This seal keeps rain and dust out of the 3 mm gap on top of a greased slewing bearing that turns at less than 1 rpm outdoors, from -20 to +50 °C. With the fixed inner ring's flat top as datum, it is held in a groove in the turning ring's 528 mm bore, 4 mm wide, 5 mm deep and centred 6 mm up, and it wipes that flat top, which is smooth only between 486 and 520 mm diameter because bolt holes lie further in. A table flange covers it 11 mm up, and 1,500 bearings a year take one each.

It has to stay in a plain groove without glue and follow a face that may run slightly out. An endless ring of NBR, compression moulded, does both: it stands the grease, and there is no joint to leak.

The foot has two barbs a side, 5 mm across in the 4 mm groove, so each is squeezed by 0.5 mm a side. Between them the foot is thinner, which gives the rubber somewhere to go.

From the foot a lip slopes inward and down and tapers to about 1.4 mm at its edge. Unloaded it would reach 1.3 mm below the face, and that bend is its wiping pressure and its allowance for run-out and wear. The edge runs at about 508 mm diameter, clear of the bolt holes and of the ring's rim. The highest point is 8.6 mm above the face, 2.4 mm under the table flange.

The model, in build123d:

```python
"""Upper seal."""

from build123d import *

BALL_CIRCLE = 525
RING_GAP = 3
OUTER_BORE = BALL_CIRCLE + RING_GAP
FOOT = [(-5.7, 0.6), (-4.5, 0.7), (-3.6, 2.5), (-3.3, 2.5), (-3, 0.9), (-2.3, 0.9), (-1.4, 2.5), (-1.1, 2.5), (-0.8, 1.4), (0, 1.5)]
LIP = [*[(u, -v) for u, v in FOOT], (1, -2.6), (2.5, -2.6), (10, 6.3), (9, 7.3), (2, 2.6), *FOOT[::-1]]
LIP_DROP = 6


def upper_lip(points=LIP):
    return [(OUTER_BORE / 2 - u, LIP_DROP - v) for u, v in points]


points = upper_lip()

with BuildPart() as body:
    with BuildSketch(Plane.XZ):
        with BuildLine():
            Polyline(*points, close=True)
        make_face()
    revolve(axis=Axis.Z)

result = body.part
```
